Join pump to motor, enclose the fan, and let its air out over two cooling coils. Distances run from the pump's joint face toward the motor; angles run from the top toward the pressure side.

- Pump: 228.9 mm spigot, 6 mm long; four M8 threads, 18 mm deep from the spigot's end, at 106 mm radius, ±65 and ±115 degrees.
- Motor: face at 147 mm, IEC 90 flange (200 outside, 130 spigot, M10 on 165). It weighs 16.6 kg, hangs free and gives 9.9 N m.
- Fan: 196 mm across, from 10 to 94 mm.
- Coils: 246 mm inside, from 5 to 110 mm. Two clamps, 96 x 20 mm, at 90 and 180 degrees, centred at 61 mm, need flat seats 120 mm from the axis and M6 threads.
- Two rubber feet with M8 studs: 120 mm below the axis, at 125 mm, 60 mm to the suction side and 80 mm to the pressure side.

Openings follow ISO 13857. Yearly need: 400.

A hollow drum with many openings, 400 times a year, suits sand casting: one core forms the inside and the air slots together. A356 keeps it light. The wall is 7 mm.

The drum is 237 mm across at the pump and widens by 1 degree of draft to about 241 mm, still inside the 246 mm coils. Thirty slots, 8 mm wide and 100 mm long, face the coils. Fingers are kept 22 mm from the fan, where an 8 mm slot needs 20 mm.

The motor end is 16 mm thick, with a 130 mm bore and four M10 threads, because the motor hangs from it. The pump end has a 229 mm bore for the spigot.

Screws run inside the drum from seats at 121 mm. An M8 x 130 reaches 15 mm into the pump and clears the fan by 4 mm.

Two ribs are milled flat 120 mm from the axis for the clamps, with bosses behind them for 14 mm of M6 thread. Two 28 mm legs take the feet.

The model, in build123d:

```python
"""Fan housing. The pump's joint face lies at X = -129, and X falls toward the motor; Y points to the pressure side, Z up from the shaft's axis."""

from math import cos, radians, sin, tan
from build123d import *

DRAFT = 1
SLOPE = tan(radians(DRAFT))
G12, G34, PIPE_PITCH = 20.96, 26.44, 1.814  # ISO 228 G 1/2 and G 3/4
THREADS = {3: (0.5, 2.5), 6: (1, 5), 8: (1.25, 6.8), 10: (1.5, 8.5), 16: (1.5, 14.5), G12: (PIPE_PITCH, 19), G34: (PIPE_PITCH, 24.5)}  # pitch, tap drill
CLEAR = {6: 6.6, 8: 9, 10: 12}
SPIGOT_R = 114.5
SEAM_X = -129
SPIGOT_X = -135
FOOT_Z = -120
REAR_FOOT_Y = (-60, 80)
BOSS_R = 7
MOTOR_X = -276
MOTOR_FLANGE = 200
MOTOR_SPIGOT = 130
MOTOR_PCD = 165
DRUM_R, DRUM_X, DRUM_WALL, DRUM_BACK = 118.5, -254, 7, 16
WINDOW, WINDOW_PITCH, WINDOW_ANGLES = (100, 8), 13.5, (-146, -79, -11, 56, 135)  # slots that keep fingers from the fan (ISO 13857)
TIE_R, TIE_ANGLES, TIE_X, LEG_D = 106, (-115, -65, 65, 115), -250, 28
COIL_R = 129
COIL_PITCH = 13.5
COIL_TURNS = 3
COIL_X = (-140, -194.5)
COIL_ANGLES = (62, 126)
COIL_SWEEP = 360 * COIL_TURNS - COIL_ANGLES[1] + COIL_ANGLES[0]
COIL_SPAN = COIL_PITCH * COIL_SWEEP / 360
CLAMP = (96, 20)
CLAMP_X = -190
CLAMP_ANGLES = (90, 180)
SPACER = (6.4, 12, 18)
CLAMP_SEAT, CLAMP_BOSS = COIL_R - SPACER[2] / 2, 14  # a milled rib on the drum, and the wall under its screw


def around(r, angle):
    return r * sin(radians(angle)), r * cos(radians(angle))


TIES = [around(TIE_R, a) for a in TIE_ANGLES]
MOTOR_STUDS = [around(MOTOR_PCD / 2, a) for a in range(45, 360, 90)]
REAR_FEET = [(DRUM_X, y) for y in REAR_FOOT_Y]
X = Vector(1, 0, 0)
Z = Vector(0, 0, 1)
CLAMP_SEATS = [Plane((CLAMP_X, *around(CLAMP_SEAT, a)), x_dir=X, z_dir=(0, *around(1, a))) for a in CLAMP_ANGLES]


def at_x(x, places):
    return [(x, y, z) for y, z in places]


def at_z(z, places):
    return [(x, y, z) for x, y in places]


def section(*corners, plane=Plane.XZ):
    """A sketch through corners (u, v), or (u, v, radius) where they are rounded."""
    with BuildSketch(plane) as sketch:
        Polygon(*[c[:2] for c in corners], align=None)
        for u, v, r in (c for c in corners if len(c) > 2):
            fillet(sketch.vertices().sort_by_distance((u, v, 0))[0], r)
    return sketch.sketch


def rods(places, way, d, length, mode=Mode.ADD):
    add([Solid.make_cylinder(d / 2, length, Plane(p, z_dir=way)) for p in places], mode=mode)


def holes(places, way, d, depth):
    rods(places, way, d, depth, Mode.SUBTRACT)


def tapped(places, way, d, depth):
    """Threaded holes, drilled three pitches deeper."""
    pitch, drill = THREADS[d]
    holes(places, way, d, depth)
    holes(places, way, drill, depth + 3 * pitch)


def drum_body(stock=0):
    rear = DRUM_R + (SEAM_X - DRUM_X) * SLOPE
    with BuildPart() as body:
        revolve(section((SEAM_X + stock, 0), (SEAM_X + stock, DRUM_R - stock * SLOPE), (DRUM_X, rear), (DRUM_X - 4, rear - 0.2, 4),
                        (MOTOR_X + 6, MOTOR_FLANGE / 2 + 0.2, 4), (MOTOR_X - stock, MOTOR_FLANGE / 2 - stock / 30), (MOTOR_X - stock, 0)), Axis.X)
        rods(at_z(FOOT_Z - stock, REAR_FEET), Z, LEG_D, 60)
        for angle in CLAMP_ANGLES:
            with BuildSketch(Plane.YZ.offset(DRUM_X)), Locations(around(CLAMP_SEAT, angle)):
                RectangleRounded(CLAMP[1] + 7, 10, 3, rotation=-angle)
            extrude(amount=SEAM_X + stock - DRUM_X, taper=DRAFT)
    return body.part


def drum_room(stock=0):
    """The cored inside with its air slots, less the bosses of the tie screws and the coil clamps."""
    r, floor = DRUM_R - DRUM_WALL, MOTOR_X + DRUM_BACK
    with BuildPart() as room:
        revolve(section((SEAM_X + stock, 0), (SEAM_X + stock, r), (DRUM_X + 2, r + 2, 5), (floor, MOTOR_FLANGE / 2, 5),
                        (floor, MOTOR_SPIGOT / 2 - stock), (MOTOR_X - stock, MOTOR_SPIGOT / 2 - stock), (MOTOR_X - stock, 0)), Axis.X)
        holes(at_x(floor, TIES), X, 24, TIE_X + 10 - floor)
        for seat in CLAMP_SEATS:
            holes([seat.origin], -seat.z_dir, 2 * BOSS_R + 2, CLAMP_BOSS)
        with BuildSketch(*[Plane((x - COIL_SPAN / 2, 0, 0), x_dir=X, z_dir=(0, *around(1, a))) for x in COIL_X for a in WINDOW_ANGLES]):
            with GridLocations(WINDOW_PITCH, 0, COIL_TURNS, 1):
                RectangleRounded(WINDOW[1], WINDOW[0], 3)
        extrude(amount=COIL_R)
    return room.part


with BuildPart() as drum:
    add(drum_body())
    add(drum_room(), mode=Mode.SUBTRACT)
    holes([(SEAM_X, 0, 0)], -X, 2 * SPIGOT_R, SEAM_X - SPIGOT_X + 0.5)
    holes(at_x(TIE_X, TIES), X, CLEAR[8], 12)
    holes(at_x(TIE_X, TIES), -X, 15, TIE_X - MOTOR_X)
    holes(at_x(MOTOR_X, MOTOR_STUDS), X, 10, DRUM_BACK)
    tapped(at_z(FOOT_Z, REAR_FEET), Z, 8, 15)
    for seat in CLAMP_SEATS:
        with BuildSketch(seat):
            Rectangle(2 * (CLAMP_X - MOTOR_X), 2 * CLAMP[1])
        extrude(amount=DRUM_WALL, mode=Mode.SUBTRACT)
        holes([seat.origin], -seat.z_dir, 6, CLAMP_BOSS)

result = drum.part
```
